Four disc springs, 50 mm outside and 25.4 mm inside, press the loose half of a grinder's split index worm against the teeth with an estimated 680 N, and this collar on the worm's shaft is their seat. Taking the shoulder where the shaft drops from 25 to 20 mm as datum, the springs must bear 6 mm before it and stay guided by the 25 mm journal, while the inner ring of a 7204 bearing, 28.8 mm across, is drawn up by a lock nut to 10 mm behind it. The loose half's rim, 52 to 58 mm in diameter, must strike the collar after yielding 0.2 mm; the collar turns in oil at up to 2,000 rpm in a 64 mm bore, clear of a fixed face with a 40 mm hole 5 mm behind the shoulder, and 20 are needed a year.

Two jobs meet in this collar: it seats the springs, and it passes the lock nut's force from the bearing to the shaft's shoulder. It is turned and bored from C45 bar.

A recess of 25.5 mm, 6 mm deep, slips over the journal. Its floor stands on the shoulder, so the spring face always lies at the same place however hard the nut is tightened. The journal also reaches right up to that face and guides the last spring.

The disc is 58 mm in diameter, which gives the loose half's rim a full face to strike. It is 9 mm thick and ends 2 mm before the fixed face. Where it joins the nose, the recess leaves a neck of only 3.25 mm between its corner and the nose's root. If this neck takes all of the springs' bending, it sees 680 N x 11.6 mm / (2π x 13.4 mm x 1.76 mm²) = 53 MPa, and C45 yields at about 300 MPa.

The nose is 28 mm in diameter, so it presses on the inner ring alone and passes freely through the 40 mm hole. Its bore is 20.05 mm.

The model, in OpenSCAD:

```openscad
// Worm collar, at its place along the worm: the shaft's shoulder is at z = 182,
// with the springs on the side of lower z and the bearing on that of higher z.

$fn = 96;

PLAY = 0.05;  // running fits
BORE_LEAD = 0.5;  // chamfer of a hub's bore
WORM_PAIR = 192;
WORM_JOURNAL = 25;
WORM_COLLAR = [58, 16, 6];  // diameter, length, depth of the journal's recess
HUB = 28;
LEAD = 0.5;  // chamfer of the collar's ends
eps = 0.01;

COLLAR_AT = WORM_PAIR - WORM_COLLAR[1];
collar_floor = COLLAR_AT + WORM_COLLAR[2];

// A cylinder along z.
module rod(d, span)
    translate([0, 0, span[0]])
        cylinder(d = d, h = span[1] - span[0]);

// A closed profile of [diameter, z], revolved about z.
module turned(profile)
    rotate_extrude()
        polygon([for (p = profile) [p[0] / 2, p[1]]]);

// A bore along z with a lead-in at both mouths.
module hub_bore(d, span)
    turned([
        [0, span[0] - eps],
        [d + 2 * BORE_LEAD, span[0] - eps],
        [d + 2 * BORE_LEAD, span[0]],
        [d, span[0] + BORE_LEAD],
        [d, span[1] - BORE_LEAD],
        [d + 2 * BORE_LEAD, span[1]],
        [d + 2 * BORE_LEAD, span[1] + eps],
        [0, span[1] + eps]
    ]);

module collar()
    difference() {
        turned([
            [0, COLLAR_AT],
            [WORM_COLLAR[0] - 2 * LEAD, COLLAR_AT],
            [WORM_COLLAR[0], COLLAR_AT + LEAD],
            [WORM_COLLAR[0], collar_floor + 3],
            [HUB, collar_floor + 3],
            [HUB, WORM_PAIR - LEAD],
            [HUB - 2 * LEAD, WORM_PAIR],
            [0, WORM_PAIR]
        ]);
        rod(WORM_JOURNAL + 0.5, [COLLAR_AT - eps, collar_floor]);
        hub_bore(20 + PLAY, [collar_floor, WORM_PAIR]);
    }

collar();
```
